- Removable cover over the drive electronics of a robot arm's elbow.
- Datum: where the housing's slanted rim crosses the barrel's axis. The rim tilts 6° and is highest at 0°.
- The housing is 120 mm across, with M3 threads 10 mm deep at radius 53.5, at 0°, 120° and 240°, parallel to the axis.
- A foam gasket lies on the rim. It must be squeezed to 1 mm, and passes inside each screw.
- Board, plugs and wires reach 18.3 mm above the datum, or 19 mm on the board's thickest shims, and 54 mm from the axis, but only 46 mm at the three screws.
- People bump against it; coolant splashes, IP54; up to 40 °C around the arm.
- A fitter opens it for service.
- 500 needed a year.

The cover gets knocked and splashed with coolant, so it is an impact-modified blend of polycarbonate and polyester, PC/PBT, which is tough. Moulding forms the dished top, screw bosses and stops in one shot, and paint matches it to the arm.

Plain polycarbonate is tough too, but does not meet the need for coolant. Water-mixed coolant is alkaline and cracks it where it is stressed, and splashes run into the screws' recesses and holes, which lie outside the gasket. The blend resists such cracking far better, and the mould allows for its shrinkage.

The wall is 2.5 mm at top and sides, with 1° of draft on the sides. The top stands 25 mm above the datum and is sunk by 2 mm in the middle, which still leaves 2.2 mm over the tallest plug, or 1.5 mm with the board on its thickest shims. Its rim is rounded at 7 mm for people's sake.

Three bosses, 9 mm wide at the top, join the side wall and carry the screws. The heads seat 6.5 mm below the top, where nothing catches on them. Because the rim slants, one screw is 20 mm long and two are 30 mm.

Beside each screw a 1 mm pad stands directly on the housing. Tightening therefore ends on plastic, with the foam at its set thickness.

CAD program (CadQuery, mm):

```python
"""Elbow cap, moulded in impact-modified PC/PBT, which withstands coolant. Z = 0 is the joint's output face, so the brief's datum lies at z = 141; 0° is along +X."""

import math
import cadquery as cq

CLEARANCE = {3: 3.4}
HEAD = {3: 5.5}  # ISO 4762
CAP_DRAFT = 1
GASKET_GAP = 1  # as squeezed, when the cap stands on its three stops

# outside
barrel_r = 60
length = 166  # to the top of the cap
seam_z = 141  # where the slanted seam of the cap crosses the axis
slant = 6
# cap
cap_wall = 2.5
cap_round = 7
dish_r = 47
dish_h = 2
cap_screw = 3
cap_screw_r = 53.5
cap_screw_angle = 0
cap_sink = 6.5  # the heads seat this far under the top
lug_r = 4.2


def tan(degrees):
    return math.tan(math.radians(degrees))


def revolved(*corners):
    """A round piece from its half section. A corner is (r, z) or (r, z, radius)."""
    points = [corner[:2] for corner in corners]
    section = cq.Sketch().polygon(points + points[:1])
    for r, z, *radius in corners:
        if radius:
            section = section.vertices(cq.selectors.NearestToPointSelector((r, z, 0))).fillet(radius[0]).reset()
    return cq.Workplane("XZ").placeSketch(section).revolve(360, (0, 0, 0), (0, 1, 0))


def seam(lift=0):
    """The slanted face between housing and cap."""
    place = cq.Location((0, 0, seam_z), (0, -slant, 0)) * cq.Location((0, 0, lift))
    return cq.Workplane(cq.Plane(place))


def cap_radius(z):
    return barrel_r - (z - seam_z) * tan(CAP_DRAFT)


cap_low = seam_z - barrel_r * tan(slant) - 4
cap_seat = length - cap_sink  # where the heads of the cap's screws bear
notch_radius = CLEARANCE[cap_screw] / 2 + 0.35  # the gasket passes inside each screw, so that the screw's hole lies outside the seal


def cap_outside():
    """The cap as a solid, running past the seam: a rounded bead round a sunk face."""
    return revolved(
        (0, cap_low),
        (cap_radius(cap_low), cap_low),
        (cap_radius(length), length, cap_round),
        (dish_r + 2 * dish_h, length, 2 * dish_h + 2),
        (dish_r, length - dish_h, 2 * dish_h),
        (0, length - dish_h),
    )


def cap_inside():
    """The room in the cap, less its three screw bosses."""
    low, top = cap_low - 1, length - cap_wall
    room = revolved(
        (0, low),
        (cap_radius(low) - cap_wall, low),
        (cap_radius(top) - cap_wall, top, cap_round - cap_wall),
        (dish_r + 2 * dish_h + 0.6, top),
        (dish_r + 0.6, top - dish_h),
        (0, top - dish_h),
    )
    bosses = (
        cq.Workplane(cq.Plane((0, 0, length), (1, 0, 0), (0, 0, -1)))
        .polarArray(cap_screw_r + lug_r, cap_screw_angle, 360, 3)
        .slot2D(4 * lug_r + 0.6, 2 * lug_r + 0.6)
        .extrude(length - low + 1, taper=0.8 * CAP_DRAFT)
    )
    return room.cut(bosses)


def cap_holes():
    """The screw holes with their recesses."""
    above, recess, hole = length + 1, HEAD[cap_screw] / 2 + 0.25, CLEARANCE[cap_screw] / 2
    pin = revolved(
        (0, cap_low),
        (hole + (cap_seat - cap_low) * tan(0.6 * CAP_DRAFT), cap_low),
        (hole, cap_seat),
        (recess, cap_seat),
        (recess + 0.1, above),
        (0, above),
    ).val()
    return (
        cq.Workplane("XY")
        .polarArray(cap_screw_r, cap_screw_angle, 360, 3)
        .eachpoint(lambda spot: pin.moved(spot))
    )


def cap_stops():
    """A pad on the rim beside each screw stands on the housing and sets the gasket's squeeze"""
    start = cap_screw_r + notch_radius + 0.2
    pad_l = barrel_r - 0.4 - start
    pads = (
        cq.Workplane("XY", origin=(0, 0, cap_low))
        .polarArray(start + pad_l / 2, cap_screw_angle, 360, 3)
        .rect(pad_l, 2 * notch_radius - 0.4)
        .extrude(length - cap_low)
        .edges("|Z")
        .fillet(0.5)
    )
    return pads.intersect(seam().rect(4 * barrel_r, 4 * barrel_r).extrude(GASKET_GAP + 1))


above_seam = seam(GASKET_GAP).rect(4 * barrel_r, 4 * barrel_r).extrude(length)

result = (
    cap_outside()
    .cut(cap_inside())
    .cut(cap_holes())
    .intersect(above_seam)
    .union(cap_stops())
)
```
